On our spraying drone, a motor pot with a spinning disc hangs from a tube, and this piece joins the two. The pot is 56 mm in diameter, open at the top, with an M48 × 1.5 internal thread 11 mm deep. The top of the motor inside lies 11 mm below the pot's rim. Take that rim as zero.

The tube above is 34 mm outside with a 1.5 mm wall. It ends 10 mm above the rim, and has two opposite clearance holes for M4 screws 9 mm up from its end. A 4.5 mm lead comes down the tube to the motor.

Pot, motor and disc weigh about half a kilogram, and the motor's torque peaks at 0.45 N m. The joint is drenched in spray and must come apart for service. Two per drone, 1,000 a year.

Everything here is round and concentric, so I turn it from 6061 bar and anodise it. At this number a casting would still need both threads and the spigot machined.

The spigot is 30.8 mm, a slide fit in the tube's 31 mm bore, and 18 mm long so that the M4 screws sit in its middle. A 20 mm bore passes the lead and leaves a 5.4 mm wall, over seven turns of M4. The loads are far below what that holds.

Below, an M48 × 1.5 thread ends 10 mm down, 1 mm clear of the motor. A relief groove above the thread lets the tool run out and lets the shoulder seat fully on the pot's rim. A few drops of medium thread-locker on the M48 thread keep vibration from unscrewing the pot, and still let it be undone for service. Between tube and pot the outside slopes from 36 to 56 mm, so liquid runs off. The spigot is turned first and then held in a collet for the thread, which keeps the pot in line with the tube.

The model, in build123d:

```python
"""Atomiser lid."""

from build123d import *

PITCH = {3: 0.5, 4: 0.7, 5: 0.8, 6: 1.0, 8: 1.25}
STALK_D = 34
STALK_WALL = 1.5
STALK_Z = (-168, -12)
POT_Z = -178
POT_D = 56
POT_THREAD = 48
Y = Vector(0, 1, 0)


def rod(at, along, d, length):
    return Solid.make_cylinder(d / 2, length, Plane(Vector(at), z_dir=Vector(along)))


def turned(profile, about_x=False):
    """The solid of a (radius, length) profile about z or x."""
    with BuildPart() as body:
        with BuildSketch(Plane.XZ):
            Polygon(*([(z, r) for r, z in profile] if about_x else profile), align=None)
        revolve(axis=Axis.X if about_x else Axis.Z)
    return body.part


def hole(at, along, d, depth, **more):
    return {"at": Vector(at), "along": Vector(along), "d": d, "depth": depth, **more}


def tapped(at, along, size, depth, blind=False):
    """A tapped hole; one that goes through has its depth past the far side."""
    return hole(at, along, round(size - PITCH[size], 1), depth + 3 * PITCH[size], tap=size, tap_depth=depth, blind=blind)


def drill(holes):
    """Cuts the holes in the piece that is being built."""
    cuts = []
    for h in holes:
        at, along, d = h["at"], h["along"], h.get("ream", h["d"])
        lead = h.get("lead", 1)
        cuts.append(rod(at - along * lead, along, d, h["depth"] + lead))
        if "tap" in h:
            cuts.append(rod(at - along * lead, along, h["tap"], h["tap_depth"] + lead))
        if h.get("blind"):
            cuts.append(Solid.make_cone(d / 2, 0, 0.3 * d, Plane(at + along * h["depth"], z_dir=along)))
    add(cuts, mode=Mode.SUBTRACT)


LID_TOP = STALK_Z[0] - POT_Z
LID_SPIGOT = [(STALK_D / 2 - STALK_WALL - 1, LID_TOP + 18), (STALK_D / 2 - STALK_WALL - 0.1, LID_TOP + 17), (STALK_D / 2 - STALK_WALL - 0.1, LID_TOP), (STALK_D / 2 + 1, LID_TOP), (POT_D / 2, 3)]
LID_THREAD = [(POT_THREAD / 2 - 1, -10), (POT_THREAD / 2, -9), (POT_THREAD / 2, -2.5), (POT_THREAD / 2 - 1.2, -2.5), (POT_THREAD / 2 - 1.2, 0), (POT_D / 2, 0)]
LID_BORE = 20


def lid_holes():
    return [tapped((0, s * (STALK_D / 2 - STALK_WALL), LID_TOP + 9), -Y * s, 4, 8) for s in (-1, 1)]


with BuildPart() as lid:
    add(turned([(LID_BORE / 2, LID_TOP + 18), *LID_SPIGOT, *LID_THREAD[::-1], (LID_BORE / 2, -10)]))
    drill(lid_holes())

result = lid.part
```
